The lowest point of a crop sprayer's 22 L tank needs a threaded outlet, so that the tank drains fully and its strainer can be cleaned. The tank is polyethylene with a 3.5 mm wall. Its bottom is flat for at least 35 mm round the outlet and has a 40 mm hole.

Datum: the sealing face, 18 mm below the tank's bottom, z up. A hand-tightened cap with an M50 x 2 female thread comes from below and reaches up to z = 15.3. It presses a rubber ring, 35 mm inside and 2 mm thick, on your face, and should squeeze it to 1.7 mm by hand. A strainer 30 mm in diameter stands up through the middle. Pressure is 0.1 bar at most. Crop chemicals, some oil-based. No leak is allowed where it joins the tank. 300 a year.

A joint that can't leak is a weld, and polyethylene only welds to its own kind, so the sump is HDPE. It is turned from thick tube, which gives a clean M50 x 2 thread at 300 a year without a mould.

A 39.6 mm pilot, 3.5 mm long, centres it in the tank's 40 mm hole. It is 0.2 mm clear all round, as a 40 mm pilot would have no clearance there, and would bind or rub while the sump is spun. Above the thread a 60 mm flange lies on the tank's flat bottom and is spin welded there. The flange is 2.5 mm thick and begins at z = 15.5, just clear of the cap.

The thread is 11.5 mm long, followed by a 4 mm relief for the tool. The bore is 34 mm, 2 mm clear of the strainer all round.

The mouth is countersunk, so that only a ring from 44.4 to 47.4 mm in diameter touches the rubber. That is 216 mm², little enough for a hand's torque to squeeze.

CAD program (CadQuery, mm):

```python
"""Sump."""

import cadquery as cq

TANK_WALL = 3.5
TANK_ROUND = 22
TANK_FRONT = [(45, 120), (126, 172), (168, 246), (168, 271), (146, 348)]
TANK_BOTTOM = TANK_FRONT[0][1] - TANK_ROUND
SUMP_D = 50
SUMP_Z = 80
SUMP_PITCH = 2
SEAL_LAND = 1.5
MOUTH_DEPTH = 2


class Fitting:
    def __init__(self, d, pitch, thread_l, flange, length, pilot, bore):
        self.d = d
        self.pitch = pitch
        self.thread_l = thread_l
        self.flange = flange
        self.length = length
        self.pilot = pilot
        self.bore = bore


SUMP_FITTING = Fitting(SUMP_D, SUMP_PITCH, 11.5, 60, TANK_BOTTOM - SUMP_Z, 39.6, 34)  # the pilot spins in the tank's 40 mm hole, 0.2 clear all round


def turned(profile):
    """The body that a profile of (radius, z) sweeps about Z."""
    return cq.Workplane("XZ").polyline(profile).close().revolve(360, (0, 0), (0, 1))


def fitting_outside(f):
    """(z, diameter) from a fitting's mouth to the end of its pilot."""
    lead, shoulder, end = 0.65 * f.pitch, f.thread_l + 2 * f.pitch, f.length + TANK_WALL
    return [(0, f.d - 2 * lead), (lead, f.d), (f.thread_l, f.d), (f.thread_l, f.d - 2 * lead), (shoulder, f.d - 2 * lead), (shoulder, f.flange), (f.length, f.flange),
            (f.length, f.pilot), (end - 0.5, f.pilot), (end, f.pilot - 1)]


def fitting_mouth(f):
    """(z, diameter) of the countersink that leaves a narrow land, so that a hand's torque squeezes the gasket."""
    return [(0, fitting_outside(f)[0][1] - 2 * SEAL_LAND), (MOUTH_DEPTH, f.bore)]


f = SUMP_FITTING

result = turned([*[(d / 2, z) for z, d in fitting_mouth(f)[::-1] + fitting_outside(f)], (f.bore / 2, f.length + TANK_WALL)])
```
